An underwater robot surfaces by letting go of four weights, and this is one of them. Together they must take off about 370 N in sea water, so each needs about 93 N.

Each hangs on a permanent magnet 70 mm across and 45 mm high, fixed under a flat battery case. The magnet's lower face is the datum, and it holds 720 N until a pulse releases it. Its 6 mm lead leaves its side close under the case and runs out over the weight, reaching down to 38 mm above the datum. The robot's underside lies 13.5 mm below that face, and the weight mustn't stand out of it. The opening there is 210 mm wide. The next weight's centre is 208 mm away.

It has to centre itself when someone pushes it on from below. It must fall away freely even if the robot is tilted. On the crane it sees three times its own weight. It spends its life in salt water and gets lost now and then. Eight a year.

It has to be magnetic, dense and cheap enough to lose, so I turn it from mild steel and paint it. The face that meets the magnet stays bare.

A 200 mm disc leaves 8 mm to its neighbour and 5 mm to each side of the opening. At 50 mm high, less the pocket, it holds 1.39 litres. That is 10.9 kg, or 93 N in water.

The magnet sits in a pocket 37 mm deep, so the weight wraps around it and ends 13 mm below its face, just inside the robot's underside. Its top ends 37 mm above that face, 1 mm short of the lead. The pocket is 72 mm wide at the bottom and opens to 84 mm at the mouth. This cone guides the weight onto the 70 mm magnet with 1 mm of play. It also frees the weight as soon as it drops, where a straight bore could jam on a tilt.

At three times its weight it pulls with 321 N, under half of what the magnet holds.

CAD program (CadQuery, mm):

```python
"""Drop weight. Z points up from its top face; the magnet's lower face, the datum, is at Z = -37."""

import cadquery as cq

RELEASE_D = 70
BALLAST_D = 200
BALLAST_H = 50
BALLAST_SEAT = 37

bore = (
    cq.Workplane("XZ")
    .polyline([
        (0, -BALLAST_SEAT),
        (RELEASE_D / 2 + 1, -BALLAST_SEAT),
        (RELEASE_D / 2 + 1, 2 - BALLAST_SEAT),
        (RELEASE_D / 2 + 7, -2),
        (RELEASE_D / 2 + 7, 0),
        (0, 0),
    ])
    .close()
    .revolve(360, (0, 0), (0, 1))
)

weight = (
    cq.Workplane("XY")
    .circle(BALLAST_D / 2)
    .extrude(-BALLAST_H)
    .edges("%CIRCLE")
    .chamfer(2)  # this weight's two outer edges
    .cut(bore)
)

result = weight
```
